A welding robot's carriages run on a 14.4 m floor track that is shipped in six sections. This part joins one section to the next.

- Each section has two beams of hollow section, 120 wide, 200 high, wall 5. The part is welded to a beam's inner side, at its end. The clear space between the two beams is 695.
- At every joint two of these parts meet face to face beside each beam. One shape must serve both sides.
- The section's end is machined after welding.
- The joint must come apart again, and must find the same position when it is put back.
- A runner block passing over the joint loads it with up to 9 kN downward.
- Indoors, with welding dust.
- 240 a year.

The same shape has to face itself, so I give it one through hole and one thread, 40 mm either side of its middle. Turned over, the 17.5 hole of one lug lies opposite the M16 thread of the other. Each pair then gets two bolts, one from each side, and no loose nuts.

It is laser-cut from S235 plate of 20 and measures 70 x 140 x 18 once its face is milled, standing upright on the beam's side within its 200 height. The 18 mm gives an M16 thread more than its own diameter of length, and the other 2 mm are there to machine flush with the section's end.

A 12 mm dowel hole in the middle fixes the position, since the bolts have play. If the dowel alone took the 9 kN, its shear would be 9,000 / 113 = 80 MPa. All three holes are finished after welding, because weld shrinkage would move them.

The model, in CadQuery:

```python
"""Track lug. Joins one section to the next: a facing pair, milled after welding, shares a dowel; each passes one bolt and is tapped for the other"""

import cadquery as cq

CLEAR = {3: 3.4, 4: 4.5, 5: 5.5, 6: 6.6, 8: 9, 10: 11, 12: 13.5, 16: 17.5, 20: 22}  # ISO 273 clearance holes
TRACK_LUG, TRACK_BOLTS, TRACK_DOWEL = (70, 140, 18), 80, (12, 30)


def two(dx, dy, x=0, y=0):
    return [(x - dx / 2, y - dy / 2), (x + dx / 2, y + dy / 2)]


def plate(w, h, t, *holes):
    """A rectangular plate about its middle plane; holes are (points, diameter)."""
    piece = cq.Workplane("XY").box(w, h, t)
    for points, d in holes:
        piece = piece.cut(cq.Workplane("XY").pushPoints(points).circle(d / 2).extrude(t, both=True))
    return piece


passes, takes = two(0, TRACK_BOLTS)

result = plate(*TRACK_LUG, ([passes], CLEAR[16]), ([takes], 16), ([(0, 0)], TRACK_DOWEL[0]))
```
